- One of two guides on which a drone's 14.5 kg battery slides down and rests. This one also carries the latch spring.
- Datum: the beam's inner face at the height of the battery's ledge; y down, z toward the battery.
- Beam: M5 threads at y 32 and 54.
- Battery: side face at z 40.5 below the ledge and about z 40 above it. A channel 8 mm deep runs down from the ledge, 57 mm wide at its floor and 61 at its mouth. Its sides, its floor and the battery's side face all draw back 0.55° downward. The ledge rests on the guide.
- Spring: a steel leaf, 27 × 0.8 mm, held by 3.5 mm tapping screws at y 67 and 85. Its face stands at z 40.3. Above the ledge a lug pushes it back about 4 mm as the battery goes in.
- Load: 250 N down at full thrust with an empty tank.
- Wet, dusty; 1,000 a year.

The battery has to slide, stop at one height and stay put sideways. A block with a tapered nose does all three: the nose fills the channel and its top edge carries the ledge.

The nose is 56.6 mm wide at the top, which leaves about 0.25 mm a side. It widens downward with the channel, so the fit stays even over its 100 mm. It stands 48 mm out from the beam at the top and 49 at the foot, 0.5 mm short of the channel's floor.

It is moulded in glass-filled nylon, which slides on the case without grease. A solid block would sink and warp, so it is cored from the battery's side, with cross ribs between the pockets.

The leaf lies in a recess 29 mm wide, at z 39.5. Down to y 39 the recess is 7 mm deeper, so the leaf can bend away from the lug. Its screws bite into two 8.5 mm posts, tied by a rib.

The model, in build123d:

```python
"""Catch guide."""

from math import radians, tan
from build123d import *

DRAFT = 1.5  # only lean's default; every call here gives its own draft
BEAM_W = 40
BEAM_Y = 180
CROSS_L = 2 * BEAM_Y - BEAM_W
PACK_Y = 120
PACK_DRAFT = 0.55
CHANNEL_X = {-1: 22, 1: 28}
CHANNEL_DEPTH = 8
GUIDE_H, GUIDE_WALL, GUIDE_FLOOR, GUIDE_DRAFT, GUIDE_SCREWS, GUIDE_RIBS = 100, 3, 3.4, 0.5, (32, 54), (21, 43, 67)
GUIDE_FIT = 0.3  # added to CHANNEL_X on each side of the nose; the real channel is 0.54 a side wider than CHANNEL_X, which leaves about 0.25
CATCH_T = 0.8
CATCH_W = 27
CATCH_SCREWS = (67, 85)
CATCH_PRESS = 0.3  # the battery bends it aside so far when it is home
GUIDE_L = CROSS_L / 2 - PACK_Y + CHANNEL_DEPTH
CATCH_Z = GUIDE_L - CHANNEL_DEPTH + CATCH_PRESS - CATCH_T  # its seat on the guide


def outline(corners, r=0):
    """A face through corners (x, y) or (x, y, radius)."""
    corners = [(*c, r)[:3] for c in corners]
    if sum(a[0] * b[1] - a[1] * b[0] for a, b in zip(corners, corners[1:] + corners[:1])) < 0:
        corners.reverse()
    with BuildSketch(mode=Mode.PRIVATE) as face:
        Polygon(*(c[:2] for c in corners), align=None)
        for x, y, radius in corners:
            if radius:
                fillet(face.vertices().sort_by_distance((x, y, 0))[0], radius)
    return face.sketch


def plate(x0, x1, y0, y1, r=0):
    return outline([(x0, y0), (x1, y0), (x1, y1), (x0, y1)], r)


def discs(d, centres=((0, 0),)):
    with BuildSketch(mode=Mode.PRIVATE) as face:
        with Locations(*centres):
            Circle(d / 2)
    return face.sketch


def lean(height, draft=DRAFT):
    return height * tan(radians(draft))


def pad(sketch, z0, z1, draft=0, mode=Mode.ADD, on=Plane.XY):
    """Extrudes from z0 to z1, narrowing by the draft on the way."""
    start = Plane(on.offset(z0).origin, z_dir=on.z_dir * (z1 - z0))
    solids = [Solid.extrude(face, on.z_dir * (z1 - z0)) for face in (on.offset(z0) * sketch).faces()]
    if draft:
        solids = [solid.draft([f for f in solid.faces() if abs(f.normal_at().dot(on.z_dir)) < 0.5], start, draft) for solid in solids]
    return Compound(solids) if mode == Mode.PRIVATE else add(solids, mode=mode)


def pocket(sketch, z0, z1, draft=0, on=Plane.XY):
    return pad(sketch, z0, z1, draft, Mode.SUBTRACT, on)


def dish(sketch, z0, z1, draft, r, mode=Mode.SUBTRACT):
    """A pocket from z0 to z1, with its floor rounded into its walls."""
    with BuildPart(mode=Mode.PRIVATE) as room:
        pad(sketch, z0, z1, draft)
        fillet(room.edges().group_by(Axis.Z)[0 if z1 < z0 else -1], r)
    return add(room.part, mode=mode)


def guide_body(channel):
    """Own axes: z out of the beam toward the battery, y down. Its nose grows downward, as the drafted channel does."""
    tip, flank = channel + GUIDE_FIT, GUIDE_L - CHANNEL_DEPTH
    nose = [(tip + 2 + lean(flank + 2, GUIDE_DRAFT + 0.1), -2), (tip + 2, flank), (tip, GUIDE_L, 1)]
    with BuildPart() as guide:
        pad(outline([*nose, *((-c[0], *c[1:]) for c in reversed(nose))]), 1, -GUIDE_H - 1, -PACK_DRAFT, on=Plane.XZ)
        pad(plate(-50, 50, -lean(flank, GUIDE_DRAFT), GUIDE_H), 0, GUIDE_L + 2, GUIDE_DRAFT, Mode.INTERSECT)
        for y0, y1 in zip((GUIDE_WALL - 1.7, *GUIDE_RIBS), (*GUIDE_RIBS, GUIDE_H - GUIDE_WALL + 1)):
            half = tip - 1.5 + lean(y0, PACK_DRAFT)
            dish(plate(-half, half, y0 + 1, y1 - 1, 2.5), GUIDE_L + 1.5, GUIDE_FLOOR, GUIDE_DRAFT, 1.5)
        pocket(discs(5.6, [(0, y) for y in GUIDE_SCREWS]), GUIDE_FLOOR, 0, 1)
    return guide.part


half, posts = CATCH_W / 2 + 1, [(0, y) for y in CATCH_SCREWS]
with BuildPart() as guide:
    add(guide_body(CHANNEL_X[1]))
    pocket(plate(-half, half, -2, GUIDE_H - GUIDE_WALL - 2), GUIDE_L + 2, CATCH_Z, 1)
    pocket(plate(-half + 0.3, half - 0.3, -2, GUIDE_RIBS[1] - 4), CATCH_Z + 1, CATCH_Z - 7, 1)  # room for the catch to bend
    pad(plate(-1.4, 1.4, CATCH_SCREWS[0], GUIDE_H - 2), 3, CATCH_Z, GUIDE_DRAFT)
    pad(discs(8.5, posts), 3, CATCH_Z, GUIDE_DRAFT)
    pocket(discs(2.8, posts), CATCH_Z, CATCH_Z - 14, 0.5)
    pocket(discs(5, posts), 0, CATCH_Z - 16.5, 1)

result = guide.part
```
